In a servo's gear train, one compound gear has to turn on a 1.2 mm pin whose own support stands in the way. From the gear's underside (mm), that support is a dome of 2.8 radius up to 1.3 and a post of 1.6 radius up to 3.7, where the free pin begins; a thrust face lies above at 7.35. Both neighbours share an axis 6.7 away: a 12-tooth, module 0.2 pinion (−0.25 to 1.45) drives this gear at 12/55 speed, and this gear drives a 42-tooth, module 0.25 wheel (5.15 to 7.25, tip radius 5.45) at 11/42 speed, with a toothed part of 2.59 tip radius between them. Tooth loads at stall are 19 N in and 70 N out, running greased; 30,000 a year, with no hob finer than module 0.3 and no reamer under 2 mm.

The support fills the gear's centre up to 3.7 mm, so the gear is shaped like a hat: a 55-tooth wheel as the brim, a hollow hub over the support, and an 11-tooth pinion on top.

Both modules lie below our finest hob. The gear is metal injection moulded in 16MnCr5, its bore broached, then case-hardened.

The hollow is 6 mm across and 3.75 mm deep. That leaves 0.2 mm round the dome and lets the gear rest on the post. The hub is 7.4 mm across, so its wall is 0.7 mm, and it clears the toothed part beside it by 6.7 − 3.7 − 2.59 = 0.41 mm. Hollow and hub are drafted 0.5 degrees for the mould.

Above the hollow, 3.5 mm of bore guides the gear on its pin, directly inside the more heavily loaded pinion. At the tooth roots 0.57 mm of steel is left round the bore.

The model, in build123d:

```python
"""Second gear."""

import math
from collections import namedtuple
from build123d import *

DRAFT = 0.5
Mesh = namedtuple("Mesh", "module pinion wheel shift centres backlash pinion_tip wheel_tip")
PIN_PITCH = 6.7
MESH_2 = Mesh(0.2, 12, 55, 0.6, PIN_PITCH, 0.04, 1.5, 5.61)
MESH_3 = Mesh(0.25, 11, 42, 0.6, PIN_PITCH, 0.025, 1.75, 5.45)
PRESSURE_ANGLE = math.radians(20)
ROOT_FILLET = 0.4  # modules, between flank and root
SIDE_PIN = (1.2, 7.8)
PIN_PLAY = 0.01
BORE_CHAMFER = 0.1
SECOND_FACE = 1.2
SECOND_H = 7.25
HAT_D, HAT_H, HAT_BORE, HAT_DEPTH = 7.4, 4.8, 6.0, 3.75


def up(z):
    return Plane.XY.offset(z)


def edges_at(part, z):
    return part.edges().filter_by(lambda e: all(abs(e.position_at(t).Z - z) < 1e-4 for t in (0, 0.5, 1)))


def involute(angle):
    return math.tan(angle) - angle


def gear_section(plane, module, teeth, shift, root, tip, thinning, start):
    """Involute teeth with round roots; the first tooth points to the angle start."""
    base = module * teeth / 2 * math.cos(PRESSURE_ANGLE)
    foot = root + module / 4
    gap = (math.pi / 2 - 2 * shift * math.tan(PRESSURE_ANGLE) + thinning / module) / teeth - involute(PRESSURE_ANGLE)
    flank = []
    for k in range(8):
        r = foot + (tip + module / 20 - foot) * (k / 7) ** 1.5
        angle = gap + involute(math.acos(min(1, base / r)))
        flank.append((r * math.cos(angle), r * math.sin(angle)))
    other = [(x, -y) for x, y in flank]
    with BuildSketch() as space:
        with BuildLine():
            Spline(*flank)
            Spline(*other)
            ThreePointArc(flank[0], (root, 0), other[0])
            Polyline(flank[-1], (tip + module, 0), other[-1])
        make_face()
        fillet(space.vertices().sort_by(Axis.X)[:2], ROOT_FILLET * module)
    with BuildSketch(plane) as section:
        Circle(tip)
        with PolarLocations(0, teeth, start + 180 / teeth):
            add(space.sketch, mode=Mode.SUBTRACT)
    return section.sketch


def pinion_section(plane, mesh):
    """Its roots clear the wheel's tips by 0.3 module."""
    root = mesh.centres - mesh.wheel_tip - 0.3 * mesh.module
    return gear_section(plane, mesh.module, mesh.pinion, mesh.shift, root, mesh.pinion_tip, 0, 0)


def wheel_shift(mesh):
    """The wheel takes the shift that the centre distance asks for."""
    teeth = mesh.pinion + mesh.wheel
    working = math.acos(mesh.module * teeth / 2 * math.cos(PRESSURE_ANGLE) / mesh.centres)
    return (involute(working) - involute(PRESSURE_ANGLE)) * teeth / (2 * math.tan(PRESSURE_ANGLE)) - mesh.shift


def wheel_section(plane, mesh, toward=180):
    """The wheel takes all the backlash; a gap points toward its pinion."""
    shift = wheel_shift(mesh)
    root = mesh.module * (mesh.wheel / 2 - 1.25 + shift)
    return gear_section(plane, mesh.module, mesh.wheel, shift, root, mesh.wheel_tip, mesh.backlash, toward + 180 / mesh.wheel)


def bore_section(pin, foot, top):
    """Half of a running bore for that pin, with a lead-in at each end."""
    r, c = (pin[0] + PIN_PLAY) / 2, BORE_CHAMFER
    with BuildSketch(Plane.XZ) as section:
        Polygon((0, foot), (r + c, foot), (r, foot + c), (r, top - c), (r + c, top), (0, top), align=None)
    return section.sketch


with BuildPart() as gear:
    extrude(wheel_section(up(0), MESH_2, 0), SECOND_FACE)
    with BuildSketch(up(SECOND_FACE)):
        Circle(HAT_D / 2)
    extrude(amount=HAT_H - SECOND_FACE, taper=DRAFT)
    fillet(edges_at(gear, HAT_H), 0.4)
    extrude(pinion_section(up(HAT_H), MESH_3), SECOND_H - HAT_H)
    with BuildSketch():
        Circle(HAT_BORE / 2)
    extrude(amount=HAT_DEPTH, taper=DRAFT, mode=Mode.SUBTRACT)
    fillet(edges_at(gear, HAT_DEPTH), 0.3)
    revolve(bore_section(SIDE_PIN, HAT_DEPTH, SECOND_H), Axis.Z, mode=Mode.SUBTRACT)

result = gear.part
```
